A driverless port vehicle has a navigation lidar at one corner of each end, and it should look along both the front and the side. The corner is cut off at 45° by a steel face 127 mm wide, of which 114 mm is flat between the bends, and whose middle lies 45 mm inside both faces. The part bolts to that face. The lidar is 120 mm across and stands upright on an M16 stem, with two 5.9 mm pegs 64 mm apart; its foot should be 1.3 to 1.5 m above ground. Under it hangs a dome camera on three M4 screws on an 86 mm circle. With a rain hood on top, everything weighs 4 kg, and rough ground shakes it with 5 g. The hood is welded to the part, and so is an upright 5 mm gusset in its inner corner, which ends 70 mm short of the lidar's axis. 80 a year.

To see along both faces, the lidar has to stand outside both. At 250 mm from the corner face its axis is 132 mm beyond each, so even its 60 mm radius is clear by 72 mm.

One strip of 5 mm S235, 110 mm wide, is laser-cut and bent once into an L. The width fits on the 114 mm flat, with 2 mm to spare a side. At 5 g, 196 N at 245 mm and the shelf's own 68 N at 155 mm would bend the bare strip at its root with about 130 MPa. The gusset carries that moment; at its end, 196 N and the outer shelf's 30 N, both at 70 mm, bend the strip with about 35 MPa, which mild steel bears.

The upright leg is 225 mm tall and has four 9 mm holes for M8, 140 mm apart in height to resist the tilting. The shelf is 320 mm long, 10 mm past the lidar, with its top at 1385 mm. It has a 17.5 mm hole for the stem, two reamed 6 mm peg holes that set the heading, and three M4 threads for the camera.

CAD program (CadQuery, mm):

```python
"""Lidar arm."""

import cadquery as cq

PEG_HOLE = 6
PEGS = [(-32, 0), (32, 0)]
DOME_SCREW_R = 43
MAST_LOW = 1160
MAST_SHELF = 1385
MAST_OUT = 250
MAST_W = 110
MAST_T = 5
MAST_BOLTS = [(y, z) for y in (-30, 30) for z in (1190, 1330)]
CLEAR = {3: 3.4, 4: 4.5, 6: 6.6, 8: 9, 10: 11, 12: 13.5, 16: 17.5, 20: 22, 24: 26}  # clearance holes, ISO 273
EDGE_BREAK = 0.3  # every cut, sawn or machined edge is broken so by hand, before coating; it is drawn on the strip's outline, not at its holes
BEND_R = 6  # inside radius

# the bent strip
arm = (
    cq.Workplane("XZ")
    .polyline([
        (MAST_OUT + 70, MAST_SHELF),
        (0, MAST_SHELF),
        (0, MAST_LOW),
        (MAST_T, MAST_LOW),
        (MAST_T, MAST_SHELF - MAST_T),
        (MAST_OUT + 70, MAST_SHELF - MAST_T),
    ])
    .close()
    .extrude(MAST_W / 2, both=True)
    .edges(cq.selectors.NearestToPointSelector((MAST_T, 0, MAST_SHELF - MAST_T)))
    .fillet(BEND_R)
    .edges(cq.selectors.NearestToPointSelector((0, 0, MAST_SHELF)))
    .fillet(BEND_R + MAST_T)
)

# the outline's edges on both faces of the strip, without the short ones across its thickness
arm = (
    arm.faces("<Y or >Y or >X or <Z")
    .edges()
    .filter(lambda e: abs(e.Length() - MAST_T) > 0.01)
    .chamfer(EDGE_BREAK)
)

# bolts to the mast
arm = (
    arm.copyWorkplane(cq.Workplane("YZ", origin=(MAST_T, 0, 0)))
    .pushPoints(MAST_BOLTS)
    .hole(CLEAR[8])
)

# the lidar's seat: centre bolt, pegs and dome screws
seat = cq.Workplane("XY", origin=(MAST_OUT, 0, MAST_SHELF))
arm = arm.copyWorkplane(seat).pushPoints([(0, 0)]).hole(CLEAR[16])
arm = arm.copyWorkplane(seat).pushPoints(PEGS).hole(PEG_HOLE)
arm = arm.copyWorkplane(seat).polarArray(DOME_SCREW_R, 0, 360, 3).hole(4)

result = arm
```
